- This is the turning shell of a gravity conveyor roller; cartons, totes and steel drums run on it.
- Positions are from the middle of its length. The rails' inner faces are at ±140 mm, and nothing that turns may come within 3 mm of them.
- A plastic housing is pressed into each end. Its springy pads measure 47.4 mm across, from ±116.5 to ±122 mm, and need 0.2 to 0.6 mm of squeeze.
- Beyond the pads the housing has a neck that falls along a 33.5 mm arc to 45.5 mm diameter at ±129 mm. There a rim, 48.6 mm across, faces inward. The housing must never work loose.
- Outside diameter 55 mm at most; mass 0.55 kg at most.
- Load: 2,000 N spread along it, 150 N sideways; drum rims drag across it, and goods slide on over its ends.
- Indoors, with splashes.
- Yearly need: 100,000.

Drum rims call for steel, and the pads call for a bore near 47 mm. Welded mild steel tube, 50 × 1.5 mm, has exactly that. Ordered to ±0.15 mm with its weld bead shaved, it squeezes the pads by 0.25 to 0.55 mm.

Strength is no issue: 2,000 × 258 / 8 = 64.5 N m gives 24 MPa. Mass stops a thicker wall, since 2 mm round the same bore weighs about 0.62 kg against 0.46 kg.

The tube is sawn to 258 mm, so that its ends meet the rims, then chamfered by 0.2 mm and zinc-plated. Once the housings are in, the last 7 mm of each end is swaged inward along a 35 mm arc. The bore then follows the neck and traps the housing by shape, even after the plastic relaxes. The swage also lowers the edge by 0.7 mm, so goods sliding on don't catch it.

The model, in build123d:

```python
"""Tube."""

from build123d import *

BETWEEN_RAILS = 280
TUBE_D, TUBE_WALL = 50, 1.5
TUBE_TO_RAIL = 11
SWAGE_L, SWAGE_R = 7, 35  # each end is swaged inward along an arc
TUBE_CHAMFER = 0.2
TUBE_R = TUBE_D / 2
TUBE_L = BETWEEN_RAILS - 2 * TUBE_TO_RAIL


def corners_at(section, *heights):
    return [v for v in section.vertices() if any(abs(v.Y - z) < 1e-6 for z in heights)]


straight = TUBE_L - 2 * SWAGE_L
with BuildPart() as tube:
    with BuildSketch(Plane.XZ) as section:  # one side of an oval band, cut off at the tube's length
        with Locations((TUBE_R - SWAGE_R, 0)):
            SlotCenterToCenter(straight, 2 * SWAGE_R, rotation=90)
            SlotCenterToCenter(straight, 2 * (SWAGE_R - TUBE_WALL), rotation=90, mode=Mode.SUBTRACT)
        Rectangle(TUBE_D, TUBE_L, align=(Align.MIN, Align.CENTER), mode=Mode.INTERSECT)
        chamfer(corners_at(section, TUBE_L / 2, -TUBE_L / 2), TUBE_CHAMFER)
    revolve(axis=Axis.Z)

result = tube.part
```
